Two of the four rotors on a 57 g toy quadcopter turn anticlockwise seen from above, and this is their propeller. Datum: rotor axis at the motor's front face, z up.
- Shaft: 1.0 mm across, 5 mm long, plain. The propeller must go on and come off without tools beyond a hand press.
- The motor's housing reaches z = 1.1 mm, and the aircraft's roof z = 2.2 mm.
- Thrust: 14 gf in a hover at about 17,500 rpm, 25 gf at about 23,000 rpm. The motor is rated at 0.8 mN·m, with 1.6 for bursts.
- Above the roof's height, a guard stands 34 mm or more from the axis.
- Folded, the next rotor's axis is 12 mm away at the same height. Both propellers are then parked parallel, at 45° to the line between the axes.
- It will strike grass, walls and fingers. Our moulds do not fill walls under about 0.8 mm.
- 400,000 a year.

Low power in a hover calls for a large disc, so the blades reach 27 mm from the axis, 7 mm inside the guard. There are two of them, because parked propellers must lie side by side. At 45° their centre lines are 12 × cos 45° = 8.5 mm apart, and a blade is at most 7.1 mm wide in plan.

Pitch falls from 26° at the root to 12° at the tip, as the blade's own speed rises. The section is a flat-bottomed aerofoil, 1.4 mm thick near the hub and 0.8 mm at the tip. That is as thin as the mould fills, apart from the 0.3 mm trailing edge.

PP bends on impact and is kinder to fingers than a brittle plastic. A blade of about 0.1 g pulls on its root with roughly 9 N at 23,000 rpm, about 2 MPa.

The 4.1 mm hub has a 0.96 mm bore, 3.6 mm deep, which presses onto the shaft. A chamfer starts it.

The model, in CadQuery:

```python
"""Propeller CCW. The origin is on the rotor's axis, 33 mm below the motor's front face; z is up."""

from math import radians, tan
import cadquery as cq

SHAFT_D = 1
SHAFT_OUT = 5
MOTOR_Z = 33
HUB_PRESS = 0.04
HUB_R, HUB_Z, HUB_DIMPLE, BLADE_Z = 2.05, (34.4, 42), (1.2, 0.3), 38.4
BLADE = [(1, 3.2, 26, 1.9), (2.8, 4, 26, 1.4), (5, 5.3, 25, 1.2), (9, 6.7, 22, 1.1), (14, 7.1, 19, 1.05), (19, 6.4, 16, 1), (23, 5, 14, 0.95), (25.8, 3.1, 13, 0.9), (27, 1.2, 12, 0.8)]
BLADE_EDGE, BLADE_NOSE = 0.3, 0.08  # a flat-bottomed aerofoil: its trailing edge, and the share of the chord that its nose takes below


def turned(points):
    """A body of revolution about z through (r, z)."""
    return cq.Workplane("XZ").polyline(points).close().revolve(360, (0, 0, 0), (0, 1, 0))


def blade_section(r, width, pitch, thickness):
    edge = BLADE_EDGE / 2
    back = thickness - edge

    def on_chord(share, height):
        y = (0.5 - share) * width
        return y, y * tan(radians(pitch)) + height

    section = (
        cq.Workplane("YZ", origin=(r, 0, BLADE_Z))
        .moveTo(*on_chord(1, edge))
        .lineTo(*on_chord(1, -edge))
        .lineTo(*on_chord(BLADE_NOSE, -edge))
        .bezier([on_chord(BLADE_NOSE, -edge), on_chord(0, -edge), on_chord(0, 0)])
        .bezier([on_chord(0, 0), on_chord(0, 1.3 * back), on_chord(0.7, 1.36 * back), on_chord(1, edge)])
        .wire()
    )
    # the nose and the back run into one smooth edge
    return cq.Face.makeFromWires(section.val()).clean().outerWire()


def make_propeller_ccw():
    z0, z1 = HUB_Z
    hub = (
        turned([(0, z0), (HUB_R - 0.08, z0), (HUB_R, BLADE_Z - 1.3), (HUB_R, BLADE_Z + 1.3), (HUB_R - 0.06, z1), (0, z1)])
        .faces(">Z")
        .edges()
        .fillet(1)
    )
    # the gate is sunk in this dimple
    hub = hub.faces(">Z").workplane(origin=(0, 0, z1)).hole(*HUB_DIMPLE)
    blade = cq.Workplane(obj=cq.Solid.makeLoft([blade_section(*row) for row in BLADE]))
    propeller = hub.union(blade).union(blade.rotate((0, 0, 0), (0, 0, 1), 180))
    bore = (SHAFT_D - HUB_PRESS) / 2  # presses on the motor's 1 mm shaft
    return propeller.cut(turned([(0, z0), (bore + 0.3, z0), (bore, z0 + 0.3), (bore, MOTOR_Z + SHAFT_OUT), (0, MOTOR_Z + SHAFT_OUT)]))


result = make_propeller_ccw()
```
